Four traction batteries stand in a row in a steel box on an unsprung vehicle, and one part must hold them all down. Together they weigh 104 kg and form a flat top 672 mm long. Two upright M6 rods, 692 mm apart and 10 mm beyond the row's ends, rise from the deck on the batteries' centre line and end 20 mm above their tops. The box is 716 mm long inside. The terminals lie 95 mm to one side of the centre line, and two 13 mm battery leads cross over that line, one with its axis 40 mm above the tops, the other with its axis only 31 mm above them. Dropping off a sill can lift the row with 500 N. Acid mist is possible. Sixty a year.

The bar is a beam between two rods, loaded from below with 500 N spread over 692 mm: 500 × 0.692 / 8 = 43 N m. A flat strip of 40 × 3 mm has a section modulus of only 60 mm³ and would bend at over 700 N/mm².

Turning up both long edges by 18 mm makes a channel with about 470 mm³, and the stress falls to some 92 N/mm². That suits plain DC01, laser-cut and bent twice.

- **Width:** 40 mm presses on the battery tops and stays well away from the terminals.
- **Flanges up:** the flat face lies on the batteries, and the edges end 15 mm below the higher lead, but only 6 mm below the lower one. That lead could sag or bounce onto a bare cut edge and chafe through, so 100 mm of rubber edge trim for 3 mm sheet is pushed onto each edge where the lead crosses it, after plating. The trim is of EPDM, which stands acid mist.
- **Length:** 712 mm covers both rods and leaves 2 mm to the box at each end.
- **Holes:** 6.6 mm for the rods, with a lock nut on each.

Zinc plating keeps rust off, but acid mist eats zinc in time, so the bar needs a look at each service.

The model, in FreeCAD:

```python
"""Battery bar, drawn in its place on the vehicle: x runs to the rear from the front axle, y to the driver's right, z up from the floor.
The battery tops lie at z = 445 and their centre line at y = 714.5."""

import math
import FreeCAD as App
import Part
from FreeCAD import Vector

RAIL_TOP = 212
DECK_THICK = 15
DECK = RAIL_TOP + DECK_THICK
BATTERY_BOX_X = (455, 1175)
BATTERY_BOX_Y = (585, 865)
BATTERY = (168, 259, 215)
UP = Vector(0, 0, 1)

CLEARANCE = {2.5: 2.9, 3: 3.4, 4: 4.5, 5: 5.5, 6: 6.6, 8: 9, 10: 11, 12: 13.5, 16: 17.5}

BATTERY_Y = BATTERY_BOX_Y[0] + BATTERY[1] / 2
BATTERY_RODS = [(BATTERY_BOX_X[0] + 14, BATTERY_Y), (BATTERY_BOX_X[1] - 14, BATTERY_Y)]
BATTERY_TOP = DECK + 3 + BATTERY[2]


def make_battery_bar():
    # The rubber trim on both edges, 100 long where the lower battery lead crosses, is bought and not drawn
    a, b = BATTERY_BOX_X[0] + 4, BATTERY_BOX_X[1] - 4
    half, height = 20, 18
    t = r = 3  # sheet thickness and inner bend radius
    bend = r + t

    def at(y, z):
        return Vector(a, BATTERY_Y + y, BATTERY_TOP + z)

    def line(p, q):
        return Part.LineSegment(at(*p), at(*q)).toShape()

    def corner(side, radius):
        """A bend of the profile, from the upright to the base; side is -1 or 1."""
        y, z = side * (half - bend), bend
        d = radius * math.sqrt(0.5)
        return Part.Arc(at(y + side * radius, z), at(y + side * d, z - d), at(y, z - radius)).toShape()

    profile = Part.Wire([
        line((-half, height), (-half, bend)),
        corner(-1, bend),
        line((-half + bend, 0), (half - bend, 0)),
        corner(1, bend),
        line((half, bend), (half, height)),
        line((half, height), (half - t, height)),
        line((half - t, height), (half - t, bend)),
        corner(1, r),
        line((half - bend, t), (-half + bend, t)),
        corner(-1, r),
        line((-half + t, bend), (-half + t, height)),
        line((-half + t, height), (-half, height)),
    ])
    part = Part.Face(profile).extrude(Vector(b - a, 0, 0))

    # Clearance holes
    for x, y in BATTERY_RODS:
        part = part.cut(Part.makeCylinder(CLEARANCE[6] / 2, t + 2, Vector(x, y, BATTERY_TOP - 1), UP))
    return part


result = make_battery_bar()
Part.show(result)
```
